- Stops a fixed wheel axle from turning in its clamp under 120 N m of drive torque, in either direction.
- Datum: axle centre, on the clamp's inboard face.
- Axle: 25 across, with two flats 20 apart, parallel to the clamp's slit, that begin 2 mm inside the clamp and run to 9 mm inboard of its face. Beyond them is an M20 thread, whose locknut must bear on this part.
- Clamp: a block 98 x 62, slit on one side from the axle outward. Two cross screws close the slit.
- Two M8 screws pass through the slit side at 40 out and 22 above and below the centre.
- On the other side, two M8 screw heads, 13 across, stand on the block at 40 out and 22 above and below.
- Inside a closed hull. 1,200 a year.

Flats in a slot bear hardest at their ends. Each is 15 mm long (25 across, cut to 20) and engages over 9 mm. With the pressure rising evenly from the middle to one end, 120 N m gives about 356 MPa there. Mild steel yields at 235, so the plate is wear steel of 450 HB, which a laser cuts to shape with no hardening afterwards.

It is 10 mm thick. That is 1 mm more than the flats stand out of the clamp, so the locknut presses on the plate and not on the axle's shoulder. The slot is 20.3 across.

Both M8 screws go through the clamp's slit side. They are tightened last, after the cross screws, because they would otherwise hold the jaws apart. As a couple over 44 mm they carry 2.7 kN each.

On the other side the plate ends 20 mm from the centre, clear of the two screw heads. It is coated with zinc flake.

The model, in build123d:

```python
"""Torque plate. Holds the axle by its flats. Its two screws go through the clamp's jaws, and are made tight last."""

from build123d import *

CLEAR = {3: 3.4, 4: 4.5, 5: 5.5, 6: 6.6, 8: 9}  # clearance holes, ISO 273 medium
AXLE_D = 25
AXLE_FLATS = 20
MOUNT = (98, 62)
MOUNT_BOLTS = (80, 44)
TORQUE_T = 10


def outline(points, radii=0):
    """A closed polygon; radii rounds all corners, or each by its own."""
    radii = radii if isinstance(radii, list) else [radii] * len(points)
    with BuildSketch() as sketch:
        with BuildLine():
            Polyline(points, close=True)
        make_face()
        for point, radius in zip(points, radii):
            if radius:
                fillet(sketch.vertices().sort_by_distance((*point, 0))[0], radius)
    return sketch.sketch


def grid(size):
    return [(sx * size[0] / 2, sy * size[1] / 2) for sx in (-1, 1) for sy in (-1, 1)]


JAW_BOLTS = grid(MOUNT_BOLTS)[2:]

x, y = MOUNT[0] / 2, MOUNT[1] / 2
with BuildPart() as plate:
    with BuildSketch():
        add(outline([(-20, -18), (x, -y - 2), (x, -12), (24, -8), (24, 8), (x, 12), (x, y + 2), (-20, 18)], [14, 7, 6, 5, 5, 6, 7, 14]))
        with Locations(JAW_BOLTS):
            Circle(CLEAR[8] / 2, mode=Mode.SUBTRACT)
    extrude(amount=TORQUE_T)
    with BuildSketch():
        Circle((AXLE_D + 0.6) / 2)
        Rectangle(2 * AXLE_D, AXLE_FLATS + 0.3, mode=Mode.INTERSECT)
    extrude(amount=TORQUE_T, mode=Mode.SUBTRACT)

result = plate.part
```
